A taper plug turns through 90° in its barrel to switch a dispenser between purging and dispensing. A screw in the plug's small end squeezes an O-ring, which draws the plug in. This part goes between the O-ring and the barrel, and it must keep the plug's turning from loosening the screw.

Taking the barrel's end face as datum, positive outward:

- Barrel end: flat ring, 10.3 mm inside, 14.3 mm outside.
- Plug: ends at +1.5 mm, where it is 10.0 mm across; it grows 0.2 mm per mm inward. It has one flat, 4.2 mm from its axis, running from its end to -1.8 mm.
- As it wears, the plug moves outward by up to 1.5 mm.
- O-ring: 10 mm inside, 2.5 mm cord, pressing with about 57 N.

The plug is turned many times a day, by one finger. Everything is steamed at 121 °C. 8,000 a year, please.

If this washer stood still while the plug turned, the O-ring would rub on it and drag the screw round. So it is keyed to the plug: washer, O-ring and screw all turn together, and outside the taper the only sliding is on the barrel's end.

It is a flat PP moulding, 14.6 mm across and 1.5 mm thick. It reaches past the barrel's outer edge. The shared face, from 10.8 to 14.3 mm, is 69 mm², so 57 N presses with 0.8 N/mm². At friction 0.1 the washer adds 57 × 0.1 × 6.3 = 36 N mm to the turning effort.

The hole is 10.8 mm. After 1.5 mm of wear the plug measures 10.6 mm at the barrel's end, and it still passes; a closer hole would jam on the taper and stop the plug being drawn in.

The hole's flat is 4.3 mm from the centre. Even with the washer 0.4 mm off centre the flat lies at 4.7 mm, inside the plug's 5 mm radius, so the plug cannot slip round.

The part in FreeCAD (millimetres):

```python
"""Key washer. Turns with the plug, so that the plug's turning cannot undo the screw."""

import FreeCAD as App
import Part
from FreeCAD import Vector

PLAY = 0.4  # on the diameter, between mouldings
BARREL_Z = 238
PLUG_D = 10
PLUG_TAPER = 0.2
TAKE_UP = 1.5
PLUG_Z = 236.5
KEY_FLAT = 4.2
KEY_WASHER_D = 14.6
KEY_WASHER_T = 1.5


def plug_d(z):
    """Diameter of the taper at height z. The barrel's end lies at BARREL_Z, and heights grow inward."""
    return PLUG_D + (z - PLUG_Z) * PLUG_TAPER


def flatted(d, flat, height):
    """A round bar with its flat toward +x."""
    bar = Part.makeCylinder(d / 2, height)
    return bar.cut(Part.makeBox(d, d, height, Vector(flat, -d / 2, 0)))


washer = Part.makeCylinder(KEY_WASHER_D / 2, KEY_WASHER_T)
washer = washer.cut(flatted(plug_d(BARREL_Z + TAKE_UP) + PLAY / 2, KEY_FLAT + PLAY / 4, KEY_WASHER_T))

result = washer
Part.show(result)
```
